Design the fixed half of a drone's folding arm joint. Datum: the arm's axis, in the face where the open arm comes to rest; outboard is positive.

The moving block is 47.6 wide and 48 high. It swings 75° downward on a 6 mm pin at +7, 17 below the axis. Two screws with 6 mm shoulders stick out of its sides, 18 from the pin and straight above it when open. They must end the fold at 75°. Under each head a sprung 18 mm washer rubs on this part's outer side with 490 N.

Hub plates lie 25 above and below the axis and end at +41. M3 screws come through both at −3 and +34, 28 either side. Motor wires pass along the axis.

Full thrust puts 34 N m on the joint: 865 N inward at the top of the rest face, and the same outward on the pin. Outdoors, wet. 1,800 a year.

The part is a channel that fills the space between the plates: 50 mm high, 64 wide and 45 long, milled from 6061-T6. The 48 mm slot gives the moving block 0.2 mm each side and leaves 8 mm cheeks for the pin and the M3 threads, four in the top and four in the bottom, 11 mm deep.

The back wall is 7 mm thick and takes the thrust. A 32 mm port lets the wires through and leaves a 9 mm strip above it. The inner corners are relieved at 4.5 mm radius so the block's edges seat. The reliefs are slanted, which keeps 4.75 mm of back wall. There, 865 N spread over the 48 mm span bends the strip at about 100 MPa, well under 276 at yield.

An arc slot 6.5 mm wide in each cheek guides the shoulder screws. Its lower end stops the fold at 75°. Its upper end runs past the open position, so the back wall stops the arm there.

CAD program (FreeCAD, mm):

```python
"""Yoke. Origin on the arm's axis, in the face that stops the open arm."""

import math
import FreeCAD as App
import Part
from FreeCAD import Vector

GAP = 50
ROOT_ROWS = (121, 158)
YOKE_FROM, YOKE_TO, YOKE_W = 117, 162, 64
YOKE_BACK, YOKE_INSIDE = 124, 48
YOKE_SCREW_Y, YOKE_THREAD = 28, 11
YOKE_CORNER, YOKE_RELIEF, YOKE_RELIEF_SLANT, YOKE_PORT = 2, 4.5, 30, 32
KNUCKLE_H = 48
PIN_D = 6
PIN_EDGE = 7
PIVOT_Z = PIN_EDGE - KNUCKLE_H / 2
FOLD = 75
STOP_R, STOP_SLOT_W = 18, 6.5  # two shoulder screws on the knuckle run in slots of the yoke and end the fold
STOP_D = 6
YOKE_SCREWS = [(x, s * YOKE_SCREW_Y) for x in ROOT_ROWS for s in (-1, 1)]

X, Y, Z = Vector(1, 0, 0), Vector(0, 1, 0), Vector(0, 0, 1)

body = Part.makeBox(YOKE_TO - YOKE_FROM, YOKE_W, GAP, Vector(YOKE_FROM - YOKE_BACK, -YOKE_W / 2, -GAP / 2))
body = body.makeFillet(YOKE_CORNER, [e for e in body.Edges if e.BoundBox.ZLength > GAP / 2])

cuts = [Part.makeBox(YOKE_W, YOKE_INSIDE, GAP + 2, Vector(0, -YOKE_INSIDE / 2, -GAP / 2 - 1))]
slant = math.radians(YOKE_RELIEF_SLANT)
for s in (-1, 1):  # reliefs for the knuckle's edges, slanted to spare the back wall
    relief = Vector(YOKE_RELIEF * math.sin(slant), s * (YOKE_INSIDE / 2 - YOKE_RELIEF * math.cos(slant)), -GAP / 2 - 1)
    cuts.append(Part.makeCylinder(YOKE_RELIEF, GAP + 2, relief, Z))
body = body.cut(Part.makeCompound(cuts[:1])).cut(cuts[1]).cut(cuts[2])

body = body.cut(Part.makeCylinder(YOKE_PORT / 2, 2 * YOKE_W, Vector(-YOKE_W, 0, 0), X))
body = body.cut(Part.makeCylinder(PIN_D / 2, 2 * YOKE_W, Vector(PIN_EDGE, -YOKE_W, PIVOT_Z), Y))

spare = math.degrees((STOP_SLOT_W - STOP_D) / 2 / STOP_R)
start = math.radians(90 - FOLD + spare)
end = start + math.radians(FOLD + 2)
middle = (start + end) / 2
half = STOP_SLOT_W / 2


def swing(radius, angle, along=0):
    """Point at a radius and angle about the pin, moved along the tangent."""
    return Vector(
        PIN_EDGE + radius * math.cos(angle) - along * math.sin(angle),
        -YOKE_W,
        PIVOT_Z + radius * math.sin(angle) + along * math.cos(angle),
    )


outer, inner = STOP_R + half, STOP_R - half
slot = Part.Wire([
    Part.Arc(swing(outer, start), swing(outer, middle), swing(outer, end)).toShape(),
    Part.Arc(swing(outer, end), swing(STOP_R, end, half), swing(inner, end)).toShape(),
    Part.Arc(swing(inner, end), swing(inner, middle), swing(inner, start)).toShape(),
    Part.Arc(swing(inner, start), swing(STOP_R, start, -half), swing(outer, start)).toShape(),
])
body = body.cut(Part.Face(slot).extrude(Vector(0, 2 * YOKE_W, 0)))

for z in (GAP / 2 - YOKE_THREAD, -GAP / 2):
    for x, y in YOKE_SCREWS:
        body = body.cut(Part.makeCylinder(3 / 2, YOKE_THREAD, Vector(x - YOKE_BACK, y, z), Z))  # M3

result = body
Part.show(result)
```
